- Three silicone-covered motor leads cross a routed laminate plate on a drone and would chafe on its edges. This part protects them.
- Datum: the aircraft's centre, x and y in the plate's plane.
- The plate's inner edge is at y = 24 mm. Its outer edge runs straight from (40.5, 33) to (29, 51).
- Leads: 2.5 mm thick at 2.6 mm pitch. The middle one runs along x = 26.2, then turns 45° outward and follows y = x + 7.5.
- Two nuts with flanges 6.3 mm across stand on the plate at (35, 31) and (25, 45.5). The part must lie flat between them.
- Vibration, dust, −10 to 40 °C.
- Four per aircraft, two of each hand: 40,000 a year.

The leads need something soft under them at two edges, and a flat strip that follows their path does that. I cut it on a steel-rule die from self-adhesive rubber sheet 0.5 mm thick. For the other hand the sheet is turned over on the same die, so one tool makes both.

The three leads are 7.7 mm wide together. A strip 9.4 mm wide leaves 0.85 mm each side and still passes between the nuts, with about 0.3 mm to the nearer flange. That is tight, so the strip has to be placed with care.

Its centre line copies the middle lead, with the 45° bend rounded at 9.4 mm. It starts 1 mm before the inner edge and ends 1.5 to 3.6 mm past the slanting outer one, so the rubber and not the laminate's corner meets the leads.

The model, in FreeCAD:

```python
"""Edge guard. x and y are from the aircraft's centre; z = 0 is the middle of the strip's thickness, 0.25 mm above the plate's face."""

import math

import FreeCAD as App
import Part
from FreeCAD import Vector

ROOT_NEAR = 24
LEAD_LANE_X, LEAD_LANE_SHIFT = 26.2, 7.5  # the middle lead runs along this x, then turns and follows y = x + LEAD_LANE_SHIFT
GUARD_W, GUARD_T, GUARD_REACH = 9.4, 0.5, 44


def polar(centre, radius, angle):
    a = math.radians(angle)
    return centre + Vector(radius * math.cos(a), radius * math.sin(a), 0)


# the centre line bends by 45 degrees with radius GUARD_W
z = -GUARD_T / 2
bend = Vector(
    LEAD_LANE_X + GUARD_W,
    LEAD_LANE_X + LEAD_LANE_SHIFT - GUARD_W * math.tan(math.radians(22.5)),
    z,
)
r_out, r_in = GUARD_W * 1.5, GUARD_W / 2
end = Vector(GUARD_REACH - LEAD_LANE_SHIFT, GUARD_REACH, z)

start_out = Vector(LEAD_LANE_X - GUARD_W / 2, ROOT_NEAR - 1, z)
start_in = Vector(LEAD_LANE_X + GUARD_W / 2, ROOT_NEAR - 1, z)
end_out = polar(end, GUARD_W / 2, 135)
end_in = polar(end, -GUARD_W / 2, 135)

out_1, out_mid, out_2 = [polar(bend, r_out, a) for a in (180, 157.5, 135)]
in_1, in_mid, in_2 = [polar(bend, r_in, a) for a in (180, 157.5, 135)]

outline = Part.Wire([
    Part.LineSegment(start_out, out_1).toShape(),
    Part.Arc(out_1, out_mid, out_2).toShape(),
    Part.LineSegment(out_2, end_out).toShape(),
    Part.LineSegment(end_out, end_in).toShape(),
    Part.LineSegment(end_in, in_2).toShape(),
    Part.Arc(in_2, in_mid, in_1).toShape(),
    Part.LineSegment(in_1, start_in).toShape(),
    Part.LineSegment(start_in, start_out).toShape(),
])
guard = Part.Face(outline).extrude(Vector(0, 0, GUARD_T))

result = guard
Part.show(result)
```
